- Inside a robot's base, a cable loop in a 68 mm conduit, about 5 kg/m, rolls round the turning axis. This part carries it over a stop mechanism.
- Datum: turning axis at floor level; the mechanism lies toward −x. Sizes in mm.
- Fixing: four M5 threads at z = 456, at (−314, ±253) and (−296, ±271).
- Below: a disc 150 across on an axis parallel to y at x = −305, z = 413. It slides within y = ±105. In a crash its 10 mm buffer is squeezed and a tube behind that folds by 72 mm, so that the disc can reach y = ±187.
- Inside: a turning lug sweeps out to radius 358. Outside: a drum wall at radius 447.
- Above: a turning skirt comes down to z = 494, inside radius 360. The conduit's clamp, 80 across, turns with it at radius 380 and comes down to z = 486.
- The conduit arrives and leaves at both ends and must not catch.
- Quantity: 1,500 a year.

The conduit needs a smooth path between lug and drum, so the tray is a flat ring sector from 364 to 440 mm radius, over 122° of arc. Each end has a 45 mm ramp bent down 20° round an 8 mm radius, up which the conduit slides.

It lies at z = 476, on 20 mm spacers over the threads. That leaves about 2 mm over the disc at the end of its slide. The plate is therefore 5 mm thick: as a straight strip 506 mm between screws it sags about 0.3 mm under the conduit, where 2 mm sheet would sag 4 mm and touch.

A plain ring would be in the disc's way in a crash. From y = ±114 on, the disc would strike the inner edge, and at ±187 it would be 29 mm into the plate, right under the power cables. The tray can't go higher, as the clamp passes 5 mm above it. The inner edge is therefore cut back to x = −350 between y = ±100 and ±190 on both sides, with the new edges bevelled 2 mm on top for the conduit. That clears the disc by 2 mm, leaves the plate 42 mm wide at its narrowest, and keeps the sag at about 0.3 mm.

Laser-cut mild steel, bent and zinc plated, does the job. The screw holes are countersunk, so no head stands in the conduit's way.

The model, in CadQuery:

```python
"""Cable tray."""

import math

import cadquery as cq

CLEAR = {3: 3.4, 4: 4.5, 5: 5.5, 6: 6.6, 8: 9, 10: 11, 12: 13.5, 16: 17.5, 20: 22, 24: 26}
SINK = 2.24  # ISO 10642: the head, in diameters
STOP_BAR_R = 305
DRAG_HUB = 80
DRAG_TRAVEL = 85
RING_BUFFER_W = 10
CRUSH_L = 105
TRAY_R, TRAY_ARC, TRAY_Z, TRAY_T = (364, 440), (106, 228), 476, 5
RAMP_L, RAMP_ANGLE, RAMP_R = 45, 20, 8
NOTCH_X, NOTCH_Y, NOTCH_BEVEL = -350, 190, 2  # the inner edge is cut back to here, clear of the disc in a crash

STOP_EAR = DRAG_TRAVEL + DRAG_HUB / 2 + RING_BUFFER_W + CRUSH_L
TRAY_SCREWS = [(k * 9 - STOP_BAR_R, side * (STOP_EAR + 22 + k * 9)) for side in (-1, 1) for k in (-1, 1)]

(inner, outer), top = TRAY_R, TRAY_Z + TRAY_T
half = (outer - inner) / 2


def ramp(side):
    """The bend and the ramp below it, at angle 0, leading off towards y * side."""

    def point(r, angle, along=0):
        a = math.radians(angle)
        return side * (r * math.sin(a) + along * math.cos(a)), r * math.cos(a) - along * math.sin(a)

    low, high = RAMP_R, RAMP_R + TRAY_T
    return (
        cq.Workplane("YZ", origin=((inner + outer) / 2, 0, TRAY_Z - RAMP_R))
        .moveTo(*point(low, 0))
        .lineTo(*point(high, 0))
        .threePointArc(point(high, RAMP_ANGLE / 2), point(high, RAMP_ANGLE))
        .lineTo(*point(high, RAMP_ANGLE, RAMP_L))
        .lineTo(*point(low, RAMP_ANGLE, RAMP_L))
        .lineTo(*point(low, RAMP_ANGLE))
        .threePointArc(point(low, RAMP_ANGLE / 2), point(low, 0))
        .close()
        .extrude(half, both=True)
    )


tray = (
    cq.Workplane("XZ")
    .polyline([(inner, TRAY_Z), (outer, TRAY_Z), (outer, top), (inner, top)])
    .close()
    .revolve(TRAY_ARC[1] - TRAY_ARC[0], (0, 0, 0), (0, 1, 0))
    .rotate((0, 0, 0), (0, 0, 1), TRAY_ARC[0])
)
for angle, side in zip(TRAY_ARC, (-1, 1)):
    tray = tray.union(ramp(side).rotate((0, 0, 0), (0, 0, 1), angle))

tray = (
    tray.faces(">Z")
    .workplane(origin=(0, 0, top))
    .pushPoints(TRAY_SCREWS)
    .cskHole(CLEAR[5], 5 * SINK, 90)
)

# one cut for both sides: between y = -100 and 100 the ring already lies outside it; it widens at the top for the bevel
notch_l, notch_w, widen = -STOP_BAR_R - NOTCH_X, 2 * NOTCH_Y, NOTCH_BEVEL + 1
notch = (
    cq.Workplane("XY", origin=((NOTCH_X - STOP_BAR_R) / 2, 0, TRAY_Z - 1))
    .rect(notch_l, notch_w)
    .extrude(TRAY_T - NOTCH_BEVEL + 1)
    .faces(">Z")
    .workplane()
    .rect(notch_l, notch_w)
    .workplane(offset=widen)
    .rect(notch_l + 2 * widen, notch_w + 2 * widen)
    .loft(ruled=True)
)

result = tray.cut(notch)
```
